Our coating machine travels as two frames that are joined on site at three points, and this part gives each joining screw its thread on the rear frame; at 10 machines a year that makes 30. From the rear frame's face, the front frame's post begins 35 mm away; an M12 screw comes through the post's 4 mm wall, ends 9 mm short of the rear frame's face, and is locked by a 10.8 mm nut that lies against the post. The joint must hold the gap as it is found, without drawing the frames together, and take about 600 N when the joined machine is rolled from one end; at the tightest point the screw's axis is 25 mm from the edge of an 80 mm square tube with 6 mm corner radii.

The screw must find its thread out in the gap, not in the frame's face, so the part is a round boss that stands forward: 36 mm in diameter, 22 mm long, tapped M12 right through. It is sawn from S235 bar, drilled and tapped, then welded to the frame and coated with it.

The length balances two needs. The screw ends 9 mm from the frame, so 22 - 9 = 13 mm of thread is engaged, a little more than the screw's diameter and ample for 600 N. In front, 35 - 22 = 13 mm remains for the 10.8 mm nut, which can therefore tighten against the post without touching the boss. That is what lets the joint lock at the gap it finds instead of pulling the frames together.

The tube's flat begins 25 - 6 = 19 mm from the screw's axis. With a radius of 18 mm the boss still sits wholly on it.

CAD program (OpenSCAD, mm):

```openscad
// Dock boss.

$fn = 96;

dock_boss_d = 36;
dock_boss_h = 22;
bore_d = 12;
eps = 0.01;

module ring(outside, inside, length) {
    difference() {
        cylinder(d = outside, h = length);
        translate([0, 0, -eps])
            cylinder(d = inside, h = length + 2 * eps);
    }
}

ring(dock_boss_d, bore_d, dock_boss_h);
```
